Before pumping, the operator of a shop press spins a screw out of the ram until it meets the work. This wheel turns the screw. Depths count from the ram's lower end face.

- Screw: M52 x 5, sliding through the wheel over 178 mm. It has a keyway 7.5 mm wide, with its floor 21 mm from the axis. Retracted, its tip stands at 55 mm and must remain the lowest point.
- Drive: an M10 x 20 set screw with a 7 mm dog, 9 mm down.
- A two-part clamp ring on the ram carries the wheel. Its bore is 86.5 mm down to 17 mm, then 77 mm through a 6 mm ledge. Two lugs reach 84.5 mm from the axis.
- The wheel turns freely by hand, about 36 turns for full travel, pushing the screw with up to 500 N. Pressing force bypasses it.
- Gloved, oily hands; 200 a year.

Hand force is all this wheel sees, so cast iron is strong enough. A sand casting gives rim, spokes and hub in one piece at 200 a year.

- **Hub:** an 86 mm collar rests on the clamp ring's ledge, with 0.5 mm left below the ram. A 76 mm neck passes through the ledge. Both are turned, so the wheel spins freely but can't drop.
- **Bore:** 52.5 mm lets the M52 screw slide through.
- **Dog screw:** a tapped M10 hole crosses the collar. The 20 mm screw ends inside the collar's outside, so it clears the ring while its dog runs in the keyway.
- **Rim:** 268 mm overall and 20 mm thick, on four 16 mm spokes. Its inner edge passes 29 mm outside the clamp's lugs, which leaves room for fingers. Its underside is 51 mm down, so the screw's tip stays 4 mm lower.

The rim is polished, because it runs through the hand for many turns.

The model, in CadQuery:

```python
"""Screw handwheel. Z points up from the rim's middle plane, which lies 41 mm below the ram's lower end face."""

from math import cos, radians, sin, tan
import cadquery as cq

DRAFT = 2
M10 = (10, 1.5)
WHEEL_R = 124
WHEEL_RIM = 20
HUB_D, HUB_NECK_D, HUB_NECK_Z, HUB_COLLAR_Z, HUB_TOP, HUB_BORE, DOG_Z = 86, 76, 13, 24, 40.5, 52.5, 32
SPOKE_START = 35  # inside the boss, clear of the bore


def rounds(z, *steps):
    """Steps of (diameter, length) from z upward."""
    body = cq.Workplane("XY")
    for d, length in steps:
        body = body.union(cq.Workplane("XY", origin=(0, 0, z)).circle(d / 2).extrude(length))
        z += length
    return body


def hand_rim(radius, d, z):
    # the circle starts on the inner side of the rim
    profile = cq.Plane(origin=(radius, 0, z), xDir=(-1, 0, 0), normal=(0, -1, 0))
    return cq.Workplane(profile).circle(d / 2).revolve(360, (radius, 0, 0), (radius, -1, 0))


def wheel_centre():
    boss_r = HUB_D / 2 + 6
    half = WHEEL_RIM / 2
    end_r = boss_r - half * tan(radians(DRAFT))
    centre = (
        cq.Workplane("XZ")
        .polyline([(0, -half), (end_r, -half), (boss_r, 0), (end_r, half), (0, half)])
        .close()
        .revolve(360, (0, 0, 0), (0, 1, 0))
    )
    for angle in (45, 135, 225, 315):
        along = cq.Vector(cos(radians(angle)), sin(radians(angle)), 0)
        start = cq.Plane(origin=along * SPOKE_START, xDir=(0, 0, -1), normal=along)
        centre = centre.union(cq.Workplane(start).circle(8).extrude(WHEEL_R - SPOKE_START))
    return centre


hub = rounds(0, (HUB_D, HUB_NECK_Z), (HUB_NECK_D, HUB_COLLAR_Z - HUB_NECK_Z), (HUB_D, HUB_TOP - HUB_COLLAR_Z))
bore = cq.Workplane("XY", origin=(0, 0, -WHEEL_RIM)).circle(HUB_BORE / 2).extrude(HUB_TOP + 2 * WHEEL_RIM)
dog_hole = cq.Workplane("XZ", origin=(0, HUB_D / 2, DOG_Z)).circle(M10[0] / 2).extrude(21)

wheel = wheel_centre().union(hub).cut(bore).cut(dog_hole)
result = hand_rim(WHEEL_R, WHEEL_RIM, 0).union(wheel, clean=False)
```
